- Joins the two chassis sides of a toy truck at the front, and spaces the feet of its mast.
- Datum: centre line, level with the middle of the slots in the chassis sides. Sizes in mm.
- Chassis sides: 3 thick, inner faces at ±35.5, each with an upright slot 10.25 × 3.25 at height 0. There are 6 free outside them.
- Rear cross member: 162.6 behind, middle to middle, with a like tab through each side at height 0. A rubber band 1.5 wide can be stretched from tab to tab along the outside of each side.
- Deck underside at +14.7. Keep 15 clear above the table, which is at −33.8.
- Two mast panels, 3 thick, cross it at ±16.5. They come down from above to −3.8 where they cross, and continue to −11.3 against its front face.
- Those panels press rearwards on the front face with about 4 N together.
- Goes together by hand, without glue, and comes apart again. Dry rooms.
- 3,000 a year.

The mast panels come down from above, so this piece must let them in and still hold the chassis together. I laser-cut it from 3 mm MDF, 70.75 mm wide between the sides and 29.5 mm high, up to the deck.

Two notches 3.25 mm wide open upwards at ±16.5 mm. They end at −4.05 mm, 0.25 mm below the mast panels, and leave 10.75 mm of board underneath. With 2 N at each notch, 19 mm from the chassis side, the stress there is 2 × 19 / 16.1 mm³ = 2.4 MPa, which is low for MDF.

A 10 mm tab at each end passes through the side and stands 3 mm proud. Notches under its head take a stretched rubber band, which holds the side against this piece's shoulder without glue.

The model, in OpenSCAD:

```openscad
// Front cross member.

$fn = 96;

BOARD = 3;
HALF = BOARD / 2;
PLAY = 0.25;  // of a tab in its slot
EASE = PLAY / 2;  // shoulders that space two panels stand back this far from each, so that board of 3 +- 0.2 goes together
TAB = 10;
NOTCH = 2;  // a band lies in the notches under a tab's head
TAB_HEAD = 1.5;
HEAD_R = 0.5;
BAND_WIDE = 1.5;
SIDES = [-1, 1];
CHASSIS_Y = 37;
CHASSIS_BOTTOM = 19;
MEMBER_TAB_Z = 33.8;
DECK_TOP = 51.5;
DECK_UNDER = DECK_TOP - BOARD;
FRAME_Y = 16.5;  // mast panels
SPUR_Z = 30;
eps = 0.01;

// A rectangle centred on x that stands on y = 0.
module above(wide, high) {
    translate([-wide / 2, 0])
        square([wide, high]);
}

// A tab that stands proud, with a head over the notches in which a rubber band lies.
// Its root sinks into the panel by eps.
module band_tab(wide) {
    top = BOARD + BAND_WIDE + TAB_HEAD;
    difference() {
        hull() {
            translate([0, -EASE - eps])
                above(wide, BOARD);
            for (side = SIDES)
                translate([side * (wide / 2 - HEAD_R), top - HEAD_R])
                    circle(HEAD_R);
        }
        for (side = SIDES)
            translate([side * (wide - NOTCH + eps) / 2, BOARD])
                above(NOTCH + eps, BAND_WIDE);
    }
}

laps = [-FRAME_Y, FRAME_Y];

linear_extrude(BOARD)
    translate([0, -MEMBER_TAB_Z])
        difference() {
            union() {
                translate([0, CHASSIS_BOTTOM])
                    above(2 * (CHASSIS_Y - HALF - EASE), DECK_UNDER - CHASSIS_BOTTOM);
                for (side = SIDES)
                    translate([side * (CHASSIS_Y - HALF), MEMBER_TAB_Z])
                        rotate(-90 * side)
                            band_tab(TAB);
            }
            for (y = laps)
                translate([y, SPUR_Z - PLAY])
                    above(BOARD + PLAY, DECK_TOP - SPUR_Z);
        }
```
